- Holds down a 14.5 kg battery on a robot's deck, and carries its fuse holder and isolator switch.
- Datum: deck surface under the battery's centre; x right, y forward, z up.
- Battery: 264 by 180 mm in plan, 194 mm high. Terminals on the right side at z = 140 must stay free.
- Foam pad on its top: 220 by 120 by 9 mm; it presses back with 10 kPa when squeezed by a third.
- Behind: a slotted rail, top at z = 40, takes M8 screws along y = -120.
- In front: two separate straps, 28 mm wide at x = ±100, pull down to the deck. They lap the part's top and have M4 holes at y = 62 and 78.
- Fuse holder 70 by 30 mm, ear holes 84 mm apart; isolator 56 mm square, ear holes 70 mm apart.
- Braking at 3.5 m/s², so 51 N. 20 a year.

Braking pushes the battery with only 51 N, but it must not rattle or creep. I set the clamp's underside at z = 200. That leaves 6 mm for the 9 mm foam, squeezed by a third, so under a rigid plate it would press with 10 kPa × 220 × 120 mm = 264 N. This plate is held only near its corners and bows up by about 2 mm in the middle, which leaves roughly half, some 130 N. With the battery's own weight of 142 N and a friction of 0.3, that holds 0.3 × 272 = 82 N against the 51 N, and the foam still presses if the battery is a little low.

The part is 2 mm 5052, laser-cut and folded. A plate of 264 by 177 mm covers the battery's top and overhangs neither side, so the terminals stay free. At the back two legs, 28 mm wide at x = ±100, run down 1.5 mm from the battery and also keep it from sliding rearward. Their feet turn out onto the rail, each with a 9 mm hole for an M8 screw.

Eight 4 mm holes in the plate take pressed-in M4 studs: two for the fuse holder, two for the isolator and four for the front straps. The studs' heads lie flush underneath, so they can't dig into the foam.

The part in CadQuery (millimetres):

```python
"""Battery clamp. A plate on the lamp battery, z = 0 its underside, with two legs down to the deck rail."""

import cadquery as cq

BASE_PACK = (140, 280, 84)
CRADLE_T = 2
CRADLE_DEPTH = 92
FOAM_GAP = CRADLE_DEPTH - CRADLE_T - BASE_PACK[2]
EAR = 14
PROFILE = 40
LAMP_PACK = (264, 180, 194)
CLAMP_H = LAMP_PACK[2] + FOAM_GAP
CLAMP_T, CLAMP_LEG_X, CLAMP_LEG_W, CLAMP_FOOT_Y = 2, (-100, 100), 28, 120
CLAMP_LEG_Y, CLAMP_TOE, CLAMP_STUD_Y = LAMP_PACK[1] / 2 + 2.5, CLAMP_FOOT_Y + 13, (62, 78)
LAMP_GEAR = {"Lamp fuse": ((-50, 0), 70, 30, 26), "Lamp isolator": ((55, 0), 56, 56, 24)}
SIGNS = (-1, 1)


def ear_holes(length, at=(0, 0)):
    return [(at[0] + s * (length + EAR) / 2, at[1]) for s in SIGNS]


CLAMP_STUDS = [p for at, length, _, _ in LAMP_GEAR.values() for p in ear_holes(length, at)] + [(x, y) for x in CLAMP_LEG_X for y in CLAMP_STUD_Y]

t, rail = CLAMP_T, PROFILE - CLAMP_H + CLAMP_T / 2
inner, outer = -CLAMP_LEG_Y + t / 2, -CLAMP_LEG_Y - t / 2  # the two sides of the upright

# Folded sheet: inside radius t, outside radius 2 * t
leg = (
    cq.Workplane("YZ")
    .moveTo(-CLAMP_TOE, rail - t / 2)
    .lineTo(inner - 2 * t, rail - t / 2)
    .tangentArcPoint((2 * t, 2 * t))
    .lineTo(inner, -t)
    .tangentArcPoint((t, t))
    .lineTo(0, 0)
    .lineTo(0, t)
    .lineTo(outer + 2 * t, t)
    .tangentArcPoint((-2 * t, -2 * t))
    .lineTo(outer, rail + t / 2 + t)
    .tangentArcPoint((-t, -t))
    .lineTo(-CLAMP_TOE, rail + t / 2)
    .close()
    .extrude(CLAMP_LEG_W / 2, both=True)
)

clamp = (
    cq.Workplane("XY")
    .rect(LAMP_PACK[0], 2 * CLAMP_LEG_Y - 3 * t - 2)
    .extrude(t)
    .edges("|Z")
    .fillet(5)
)
for x in CLAMP_LEG_X:
    clamp = clamp.union(leg.translate((x, 0, 0)))

foot_holes = (
    cq.Workplane("XY", origin=(0, 0, rail - t))
    .pushPoints([(x, -CLAMP_FOOT_Y) for x in CLAMP_LEG_X])
    .circle(4.5)
    .extrude(2 * t)
)
stud_holes = cq.Workplane("XY", origin=(0, 0, -t)).pushPoints(CLAMP_STUDS).circle(2).extrude(3 * t)

result = clamp.cut(foot_holes).cut(stud_holes)
```
